The output of a robot leg joint carries 120 N·m at peak, 5,000 N across its face and 1,250 N along the axis, and runs about 50 K over room temperature. Counting back from the output face, the leg's link takes nine M5 screws, 9 deep, and three Ø6 pins in twelve equal places on Ø35.86; the pins go on to carry three planet gears, Ø28.9, which turn between 13.75 and 26.75 mm, and end in a Ø48 rear plate at 27 mm, held by three M2.5 screws on Ø34 and three Ø2.5 dowels on Ø43. A sealed crossed roller bearing, 50 × 66 × 8 with an inner shoulder of Ø55, starts at 3.5 mm and is clamped from behind by a 2 mm ring nut M50 × 0.5, and a sealed Ø19 × 6 ball bearing for the motor shaft starts at 4 mm; grease must stay in, and 4,000 are made a year.

Each pin brings 120/(3 × 0.01793) = 2,230 N, so the flange is 7075-T6, turned, milled and clear anodised. It is 13.5 mm thick and holds the pins over all of that, 0.02 mm tight. The M5 drills stop at 10.3 mm, which leaves 3.2 mm of metal in front of the grease.

Three posts reach back between the planets to the rear plate. They are what is left of a Ø48 × Ø27 tube after a Ø30 room is cut for each planet, 0.55 mm clear of its teeth. Pin and dowel holes are reamed together with the plate; one dowel stands 5° out of step, so the pair fits one way only.

A Ø54.6 collar stops the roller bearing's inner ring. The seat is Ø49.98, a sliding fit, because aluminium grows about 0.03 mm more than steel over 50 K. The thread ends in a relief under the bearing. The small bearing is bonded in a Ø19.025 bore.

The model, in build123d:

```python
"""Output flange. The front half of the planet carrier, with three posts that reach back between the planets."""

import math
from build123d import *

PRESS = 0.02  # a shaft is this much larger than its hole
SLIP = 0.04  # a spigot is this much smaller than its bore
RETAINING = 0.025
BREAK = 0.3
LEAD_IN = 0.5
M2, M2_5, M4, M5 = 2, 2.5, 4, 5
PITCH = {M2: 0.4, M2_5: 0.45, M4: 0.7, M5: 0.8}
OUT_BORE = 50
OUT_W = 8
NOSE_OD = 19
RECESS_DEPTH = 2.5
SEAT_LIP_T = 2
SEAT_DEPTH = RECESS_DEPTH + OUT_W
PLATE_H = SEAT_DEPTH + SEAT_LIP_T
PLANETS = 3
RING_W = 13.5
OUTPUT_PCD = 35.86
OUTPUT_STEP = 30
OUTPUT_DEPTH = 9
PIN_D = 6
OUTPUT_DRILL = 10.3
FLANGE_PROUD, DISH_D, DISH_DEPTH, DISH_BLEND, EYE_D, NOSE_DEPTH = 1, 25.5, 1.5, 0.8, 16, 4
COLLAR_D, COLLAR_DEPTH = 54.6, 2
FLANGE_T = FLANGE_PROUD + PLATE_H
OUT_SEAT_D = OUT_BORE - SLIP / 2  # the inner ring slides on, since the flange swells into it when warm
LOCK_T = SEAT_LIP_T
LOCK_RELIEF_D = 49.2
LOCK_RELIEF_W = 1
POST_D = 48
POST_BORE = 27
PLANET_ROOM_D = 30
POST_PCD = 34
POST_THREAD = 7
DOWEL_PCD = 43
DOWEL_D = 2.5
DOWEL_DEPTH = 6.5
DOWEL_DRILL, REAM_STOCK = 7.3, 0.2
DOWEL_ANGLES = (60, 175, 300)  # one is out of step, so that the two halves go together only as they were reamed
HANGING = (Align.CENTER, Align.CENTER, Align.MAX)


def polar(radius, angle):
    return radius * math.cos(math.radians(angle)), radius * math.sin(math.radians(angle))


def bolt_circle(pcd, count, start=0):
    return [polar(pcd / 2, start + 360 * k / count) for k in range(count)]


PIN_HOLES = bolt_circle(OUTPUT_PCD, PLANETS)
POST_HOLES = bolt_circle(POST_PCD, PLANETS, 180 / PLANETS)
DOWEL_HOLES = [polar(DOWEL_PCD / 2, angle) for angle in DOWEL_ANGLES]
OUTPUT_HOLES = [polar(OUTPUT_PCD / 2, angle) for angle in range(0, 360, OUTPUT_STEP) if angle % (360 // PLANETS)]


def chamfered(*corners):
    """Points of a half section from its corners, (diameter, z) or (diameter, z, chamfer)."""
    spots, points = [Vector(corner[0] / 2, corner[1]) for corner in corners], []
    for k, (corner, spot) in enumerate(zip(corners, spots)):
        neighbours = spots[k - 1], spots[(k + 1) % len(spots)]
        points += [spot + (other - spot).normalized() * corner[2] for other in neighbours] if len(corner) > 2 else [spot]
    return [(point.X, point.Y) for point in points]


def half_section(points):
    with BuildSketch(Plane.XZ) as section:
        Polygon(*points, align=None)
    return section.sketch


def from_above(spots, z):
    return [Location((x, y, z)) for x, y in spots]


def from_below(spots, z):
    return [Location((x, y, z), (180, 0, 0)) for x, y in spots]


def drill_point(d):
    """Length of the 140 degree point of a drill."""
    return d / 2 * math.tan(math.radians(20))


def tap_drill_depth(size, depth):
    return depth + 2 * PITCH[size]


def blind_hole(d, depth):
    with BuildPart() as hole:
        revolve(half_section(chamfered((0, 0), (d, 0), (d, -depth), (0, -depth - drill_point(d)))), Axis.Z)
    return hole.part


def tapped_hole(size, depth):
    with BuildPart() as hole:
        Cylinder(size / 2, depth, align=HANGING)
        add(blind_hole(size - PITCH[size], tap_drill_depth(size, depth)))
    return hole.part


OUT_SEAT_Z = -FLANGE_PROUD - RECESS_DEPTH
FLANGE_SECTION = chamfered(
    (DISH_D, 0, BREAK), (OUT_BORE, 0, LEAD_IN), (OUT_BORE, -COLLAR_DEPTH, BREAK), (COLLAR_D, -COLLAR_DEPTH, BREAK), (COLLAR_D, OUT_SEAT_Z),
    (OUT_SEAT_D, OUT_SEAT_Z), (OUT_SEAT_D, -FLANGE_T, BREAK), (POST_D, -FLANGE_T), (POST_D, -FLANGE_T - RING_W),
    (POST_BORE, -FLANGE_T - RING_W), (POST_BORE, -FLANGE_T), (NOSE_OD + RETAINING, -FLANGE_T, LEAD_IN),
    (NOSE_OD + RETAINING, -NOSE_DEPTH), (EYE_D, -NOSE_DEPTH), (EYE_D, -DISH_DEPTH, BREAK), (DISH_D, -DISH_DEPTH, DISH_BLEND))

with BuildPart() as flange:
    revolve(half_section(FLANGE_SECTION), Axis.Z)
    # The lock ring's thread runs out into a relief under the bearing
    with BuildSketch(Plane.XY.offset(LOCK_T - FLANGE_T)):
        Circle(COLLAR_D / 2)
        Circle(LOCK_RELIEF_D / 2, mode=Mode.SUBTRACT)
    extrude(amount=LOCK_RELIEF_W, mode=Mode.SUBTRACT)
    with Locations(from_above(PIN_HOLES, -FLANGE_T)):
        Cylinder(PLANET_ROOM_D / 2, RING_W, align=HANGING, mode=Mode.SUBTRACT)
    with Locations(PIN_HOLES):
        CounterSinkHole((PIN_D - PRESS) / 2, PIN_D / 2 + BREAK, counter_sink_angle=90)
    # Output face: 9 x M5 on PCD 35.86, blind to keep the grease in
    with Locations(OUTPUT_HOLES):
        CounterSinkHole(M5 / 2, M5 / 2 + 0.1, OUTPUT_DEPTH, 90)
        Hole((M5 - PITCH[M5]) / 2, OUTPUT_DRILL)
    with Locations(from_below(POST_HOLES, -FLANGE_T - RING_W)):
        add(tapped_hole(M2_5, POST_THREAD), mode=Mode.SUBTRACT)
    with Locations(from_below(DOWEL_HOLES, -FLANGE_T - RING_W)):
        CounterSinkHole((DOWEL_D - PRESS) / 2, DOWEL_D / 2 + BREAK, DOWEL_DEPTH, 90)
        add(blind_hole(DOWEL_D - REAM_STOCK, DOWEL_DRILL), mode=Mode.SUBTRACT)

result = flange.part
```
